Requirements for an arm that carries a side bumper wheel on a hanging facade washer:

- It starts from the side face of a frame post, 900 mm from the machine's middle. The post is a 30 mm square steel tube.
- Its outer end is shut by a 10 mm thick cap, into which a stem castor is screwed. The castor's wheel face stands 100 mm beyond the cap, and its axle trails 30 mm off the stem.
- The machine's outermost other part reaches 1,215 mm from the middle. The wheel must touch a side wall first.
- The whole machine may be no more than 2.7 m long.
- Load: 600 N along the arm. If the wheel jams, 180 N also acts vertically at its face.
- Outdoor use, with water and detergent. 40 a year.

Length comes first. The wheel face must pass 1,215 mm, so 900 + L + 10 + 100 has to exceed that. An arm of 215 mm puts the wheel at 1,225 mm, 10 mm ahead of anything else, and keeps the machine 2.45 m long.

For the section I take S235 tube 30 x 30 x 2, the same as the post, so it only needs sawing, drilling and welding. A jammed wheel bends the root with 180 N × 325 mm, and the 600 N, which acts 30 mm off the arm's axis, can add 600 N × 30 mm: 76.5 N m together. On 1,820 mm³ that is 42 MPa. The thrust itself adds 3 MPa, which makes 45 MPa, far below yield.

A row of eight 8 mm holes at 25 mm pitch runs horizontally through the arm. They lie at mid-height, where vertical bending stresses the tube least. They also vent it, since the post and the cap are welded over its ends.

Water and detergent get in by these holes, and the frame's powder coat hardly reaches the inside. With the side holes alone, they would stand up to 9 mm deep in the arm. So its bottom wall has two 8 mm drain holes, 32.5 mm from either end, midway between side holes. The stress at the inner one is about 51 MPa, still far below yield. The drain holes lie alike from both ends, so the same arm fits either side of the machine; it must be welded on with them down.

The model, in FreeCAD:

```python
"""Bumper arm. It runs along x from the post's side face; z is level on the machine, so the holes along z are horizontal, and -y is down."""

import FreeCAD as App
import Part
from FreeCAD import Vector

TUBE = 30
TUBE_WALL = 2
BUMPER_ARM_LENGTH = 215
BUMPER_HOLE = 8
BUMPER_HOLE_PITCH = 25
BUMPER_HOLES = 8
BUMPER_DRAIN = 32.5  # from either end, midway between side holes


def rounded_bar(start, end, size, radius):
    """Square bar along x with its long edges rounded."""
    bar = Part.makeBox(end - start, size, size, Vector(start, -size / 2, -size / 2))
    long_edges = [e for e in bar.Edges if e.BoundBox.XLength > (end - start) / 2]
    return bar.makeFillet(radius, long_edges)


def square_tube(start, end, size=TUBE, wall=TUBE_WALL):
    """Square tube along x."""
    outside = rounded_bar(start, end, size, 2 * wall)
    inside = rounded_bar(start, end, size - 2 * wall, wall)
    return outside.cut(inside)


arm = square_tube(0, BUMPER_ARM_LENGTH)

holes = []
first_hole = BUMPER_ARM_LENGTH / 2 - (BUMPER_HOLES - 1) * BUMPER_HOLE_PITCH / 2
for i in range(BUMPER_HOLES):
    x = first_hole + i * BUMPER_HOLE_PITCH
    holes.append(Part.makeCylinder(BUMPER_HOLE / 2, 2 * TUBE, Vector(x, 0, -TUBE), Vector(0, 0, 1)))
for x in (BUMPER_DRAIN, BUMPER_ARM_LENGTH - BUMPER_DRAIN):  # drain holes, through the bottom wall only
    holes.append(Part.makeCylinder(BUMPER_HOLE / 2, TUBE, Vector(x, 0, 0), Vector(0, -1, 0)))

result = arm.cut(holes)
Part.show(result)
```
